Each joint of a rover's tool arm has a gear motor whose output must not carry the arm's weight. This shaft takes the load in its own bearings. z runs from the gearhead's face, in mm.
- Gearhead output: 8 diameter, to z 23.3, with a 3 x 3 x 16 key (DIN 6885) from z 7 to 23.
- Screw heads on the motor's plate end at z 5.54; a fixed ring of 21.6 bore surrounds the space up to z 7.5.
- Two bearings, 15 x 24 x 5, start at z 7.5 and 20.5. Spacers fill the stack to z 30.
- There the arm's eye begins, at least 10 thick, with a socket for a 12 mm hexagon. One M5 screw and washer must clamp eye, spacers and inner rings together. The rings may be 0.5 narrow in all.
- Torque 5.3 N m; bending 17.5 N m from a side load on the tool.
- Dust outside a seal. Eight a year.

One part has to take the motor's key, seat two bearings and drive the eye. I turn it from quenched and tempered 42CrMo4, then mill the hexagon and slot the keyway. Nickel keeps rust off.

A 17.5 mm collar from z 6 to 7.5 backs the first bearing and clears the screw heads by 0.46 mm. The 15 mm seat runs to z 29.2, and the hexagon ends at 39.2. Both stop at least 0.8 mm short of the eye's faces, so the screw always pulls on the stack, even with narrow rings.

The slotting tool needs room at the keyway's end: an undercut 11.4 mm wide from z 23 to 26. This is the thinnest wall, under the outer bearing's edge. Bending gives 17.5 N m / 221 mm³ = 79 MPa, far below the 750 MPa yield.

The key presses with 1.2 kN on 13 x 1.5 mm of straight flank, about 61 MPa. The M5 thread is 11 mm deep.

The part in build123d (millimetres):

```python
"""Arm shaft."""

import math
from build123d import *

PITCH = {2.5: 0.45, 3: 0.5, 4: 0.7, 5: 0.8}
LEAD_IN = 0.4
SLIP = 0.03
STUB_HEX = (12, 12.2)
END_SCREW = 5
END_DRAW = 0.8  # air at the shaft's shoulder and end; a pair of rings may be 0.5 narrow
STUB_D = 13.5
OUTPUT_D = 8
OUTPUT_KEY = 3
OUTPUT_KEY_TO = 5.4
UNDERCUT_D, UNDERCUT_Z = 11.4, (23, 26)  # the slotting tool runs out here
END_THREAD = 11
ARM_BEARING, ARM_BEARING_Z, ARM_COLLAR = (15, 24, 5), (7.5, 20.5), (17.5, 1.5)
LINK_Z = 30
LINK_T = 10


def polar(r, degrees):
    return r * math.cos(math.radians(degrees)), r * math.sin(math.radians(degrees))


def ring_of(pcd, count, start=0.0):
    return [polar(pcd / 2, start + 360 * k / count) for k in range(count)]


def outline(points):
    """A face through (x, y) or (x, y, corner radius)."""
    if sum(a[0] * b[1] - b[0] * a[1] for a, b in zip(points, points[1:] + points[:1])) < 0:
        points = points[::-1]
    face = Face(Wire.make_polygon([p[:2] for p in points]))
    for radius in {p[2] for p in points if len(p) > 2}:
        spots = [Vector(p[:2]) for p in points if p[2:] == (radius,)]
        face = face.fillet_2d(radius, [v for v in face.vertices() if any((Vector(v) - s).length < 1e-5 for s in spots)])
    return face


def stepped(start, *rows, inside=False):
    """Points (r, z) of a turned contour from z = start through rows (diameter, to z), with lead-ins on its outer corners."""
    points, z, out = [], start, -1 if inside else 1
    for k, (d, to) in enumerate(rows):
        r, ends = d / 2, []
        for other, at, way in ((k - 1, z, 1), (k + 1, to, -1)):
            rise = out * (r - rows[other][0] / 2) if 0 <= other < len(rows) else 9
            c = min(LEAD_IN, rise / 2, (to - z) / 4)
            ends += [(r - out * c, at), (r, at + way * c)][::way] if rise > 0 else [(r, at)]
        points, z = points + ends, to
    return points


def turned(outer, inner=None):
    """Revolves the section between an outer and an inner contour about z."""
    with BuildSketch(Plane.XZ) as section:
        add(outline(outer + (inner or [(0, outer[0][1]), (0, outer[-1][1])])[::-1]))
    revolve(section.sketch, Axis.Z)


def slab(face, plane, amount, mode=Mode.ADD):
    """Extrudes a flat outline from a plane."""
    extrude(plane * face, amount, dir=plane.z_dir, mode=mode)


def block(x, y, z, mode=Mode.ADD):
    """A box between (from, to) along each axis."""
    with Locations((sum(x) / 2, sum(y) / 2, sum(z) / 2)):
        Box(abs(x[1] - x[0]), abs(y[1] - y[0]), abs(z[1] - z[0]), mode=mode)


def barrel(d, z0, z1, mode=Mode.ADD):
    with Locations((0, 0, (z0 + z1) / 2)):
        Cylinder(d / 2, z1 - z0, mode=mode)


def hexagon(across):
    return outline(ring_of(across / math.cos(math.radians(30)), 6))


def flats(size, z0, z1):
    """Mills a shaft to a hexagon drive between z0 and z1; its corners stay round."""
    slab(Face(Wire.make_circle(size[0]), [hexagon(size[0] - SLIP).outer_wire()]), at_z(z0), z1 - z0, Mode.SUBTRACT)


def at_z(z):
    return Plane.XY.offset(z)


ARM_SHOULDER = LINK_Z - END_DRAW
ARM_SHAFT_OUT = stepped(ARM_BEARING_Z[0] - ARM_COLLAR[1], (ARM_COLLAR[0], ARM_BEARING_Z[0]), (ARM_BEARING[0], ARM_SHOULDER), (STUB_D, ARM_SHOULDER + LINK_T))
contour = ARM_SHAFT_OUT
shoulder = ARM_SHOULDER

start, end = contour[0][1], contour[-1][1]
with BuildPart() as shaft:
    turned(contour)
    barrel(END_SCREW - PITCH[END_SCREW], start, end, Mode.SUBTRACT)
    barrel(END_SCREW, end - END_THREAD, end, Mode.SUBTRACT)
    barrel(OUTPUT_D, start, UNDERCUT_Z[0], Mode.SUBTRACT)
    barrel(UNDERCUT_D, *UNDERCUT_Z, Mode.SUBTRACT)
    block((0, OUTPUT_KEY_TO), (-OUTPUT_KEY / 2, OUTPUT_KEY / 2), (start, UNDERCUT_Z[0]), Mode.SUBTRACT)
    flats(STUB_HEX, shoulder, end)

result = shaft.part
```
